A hollow cast robot link has a service opening at its elbow, through which the drive's screws and a cable clamp are reached. Close it.
- The opening is 158 mm across, in a flat machined ring about 196 mm across.
- Six M5 threads, 9 mm deep, lie evenly on a 176 mm circle, the first 30° from the link's centre line.
- Two 6.5 mm fixture holes go through the ring into the link, on a 182 mm circle at 60° and 240° from the same line. They are filled with sealant before the opening is closed.
- Metal dust and cutting spatter must stay out. There is no pressure and no load beyond a knock in handling.
- It comes off only for repairs.
- Nothing may stick out more than 10 mm, as the arm works close to other things.
- One per robot, 60 a year.

Nothing here calls for shape, so the cover is a flat disc of 3 mm S235, cut by laser with its holes in one go and then painted. A turned or cast lid would seal no better on a machined ring.

The disc is 190 mm across. It overlaps the opening by 16 mm all round, which is a wide land for liquid gasket, and stays 3 mm inside the ring's edge so that no rim catches. The six 5.5 mm holes on the 176 circle leave just over 4 mm of metal to the edge. The disc also covers the two fixture holes, but reaches only 0.75 mm past them, so there it is the sealant in them that keeps the dust out.

At 3 mm the sheet stays flat between screws 88 mm apart and shrugs off spatter. With low domed M5 heads the whole closure stands about 6 mm proud.

CAD program (build123d, mm):

```python
"""Elbow hub cover."""

import math
from typing import NamedTuple
from build123d import *

CUT = Mode.SUBTRACT
PITCH = {3: 0.5, 4: 0.7, 5: 0.8, 6: 1.0, 8: 1.25, 10: 1.5, 12: 1.75, 16: 2.0, 20: 2.5}  # ISO metric coarse
CLEAR = {3: 3.4, 4: 4.5, 5: 5.5, 6: 6.6, 8: 9, 10: 11, 12: 13.5, 16: 18, 20: 22}
LEAD_IN = 0.5
POINT = 140
JIG_POINT = 118


class Holes(NamedTuple):
    """Like holes that go into a face. kind: through, blind, tap, tap through, ream, ream through, jig blind or jig ream (down to the drill's point)."""
    face: Plane
    points: list
    d: float
    depth: float
    kind: str = "through"
    sink: tuple = (0, 0)  # counterbore: diameter, depth

    @property
    def core(self):
        return round(self.d - PITCH[self.d], 1) if "tap" in self.kind else round(self.d - 0.2 * ("ream" in self.kind), 1)

    @property
    def drilled(self):
        return self.depth + {"tap": 3 * PITCH.get(self.d, 0), "ream": 1}.get(self.kind, 0)


class Bore(NamedTuple):
    """A round seat in a face, from one level down to another, with a chamfer at its mouth if it is a fit."""
    face: Plane
    d: float
    depth: float
    start: float = 0
    at: tuple = (0, 0)
    fit: bool = False


def facing(way, level, at=(0, 0)):
    """The face that looks along "+X" ... "-Z" at that coordinate. Its x is the piece's y on an X face, else the piece's x."""
    normal = Vector(*[(way[1] == a) * (1 if way[0] == "+" else -1) for a in "XYZ"])
    origin = list(at)
    origin.insert("XYZ".index(way[1]), level)
    return Plane(tuple(origin), (0, 1, 0) if way[1] == "X" else (1, 0, 0), normal)


def polar(radius, angle, at=(0, 0)):
    return at[0] + radius * math.cos(math.radians(angle)), at[1] + radius * math.sin(math.radians(angle))


def ring(pcd, count, start=0, at=(0, 0)):
    return [polar(pcd / 2, start + k * 360 / count, at) for k in range(count)]


def spun(profile):
    """The solid that a profile of (radius, z) sweeps about z; a third number rounds that corner."""
    with BuildPart() as solid:
        with BuildSketch(Plane.XZ) as half:
            Polygon(*[corner[:2] for corner in profile], align=None)
            for r, z, rounding in (corner for corner in profile if len(corner) == 3):
                fillet(half.vertices().sort_by_distance((r, z, 0))[0], rounding)
        revolve(axis=Axis.Z)
    return solid.part


def prism(outline, z0, z1, plane=Plane.XY, taper=0):
    """An outline drawn out from z0 to z1 of a plane; with a taper it narrows on the way."""
    with BuildPart() as solid:
        with BuildSketch(plane.offset(z0)):
            add(outline)
        extrude(amount=abs(z1 - z0), dir=plane.z_dir * math.copysign(1, z1 - z0), taper=taper)
    return solid.part


def drill(*groups):
    """Cuts Holes and Bores from the piece that is being built."""
    for g in groups:
        r = g.d / 2
        if isinstance(g, Bore):
            mouth = [(r + LEAD_IN, -g.start), (r, -g.start - LEAD_IN)] if g.fit else [(r, -g.start)]
            profile, points = [(0, -g.start), *mouth, (r, -g.depth), (0, -g.depth)], [g.at]
        else:
            mouth = [(g.sink[0] / 2, 0), (g.sink[0] / 2, -g.sink[1]), (r, -g.sink[1])] if g.sink[0] else [(r, 0)]
            floor = [(g.core / 2, -g.depth), (g.core / 2, -g.drilled)] * (g.drilled > g.depth)
            tip = 0 if "through" in g.kind else g.core / 2 / math.tan(math.radians((JIG_POINT if "jig" in g.kind else POINT) / 2))
            profile, points = [(0, 0), *mouth, (r, -g.depth), *floor, (0, -g.drilled - tip)], g.points
        tool = spun(profile)
        with Locations(*[g.face.location * Pos(*p) for p in points]):
            add(tool, mode=CUT)


def disc(d, at=(0, 0)):
    with BuildSketch() as outline:
        with Locations(at):
            Circle(d / 2)
    return outline.sketch


UPPER_ARM = 770


class Reducer(NamedTuple):
    """z = 0 is the flange's face on the input side; the output face looks up. Bolt circles are (diameter, count, thread)."""
    od: float
    flange: float
    bolts: tuple
    body: float
    pilot: float
    out: float
    carrier: float
    out_bolts: tuple
    shaft: float
    bore: float = 0
    hub: float = 0
    hub_end: float = 0
    in_bolts: tuple = ()
    tube_bolts: tuple = ()
    neck: float = 0  # a solid input's keyed end, up to its shoulder

    def points(self, circle):
        return ring(circle[0], circle[1], 180 / circle[1])


R2 = Reducer(189, 18, (173, 16, 8), 157, 24, 52, 140, (116, 16, 12), 24, 16)
R3 = Reducer(185, 14, (169, 12, 8), 152, 22, 42, 140, (116, 8, 12), 48, 39, 66, 27, (53, 6, 5), (60, 4, 4))
J2_SEAT = 40
ARM_OUTSIDE = 200
J3_SEAT = 76
J2_FACE, J3_FACE = J2_SEAT + R2.out, J3_SEAT + R3.out
HUBS = [(0, J2_SEAT + 5, J2_FACE, 40), (UPPER_ARM, J3_SEAT + 5, J3_FACE, 76)]  # x, end of the skirt, seat, hole in the web
COVER_PCD = 176
ARM_COVERS = [Holes(facing("+Z", ARM_OUTSIDE, (x, 0)), ring(COVER_PCD, 6, 30), 5, 9, "tap") for x, *_ in HUBS]


def plate(outline, thick, *cuts):
    with BuildPart() as piece:
        add(prism(outline, 0, thick))
        drill(*cuts)
    return piece.part


def through(points, d, thick):
    return Holes(facing("+Z", thick), points, d, thick)


COVER_T = 3

result = plate(disc(COVER_PCD + 14), COVER_T, through(ARM_COVERS[0].points, CLEAR[5], COVER_T))
```
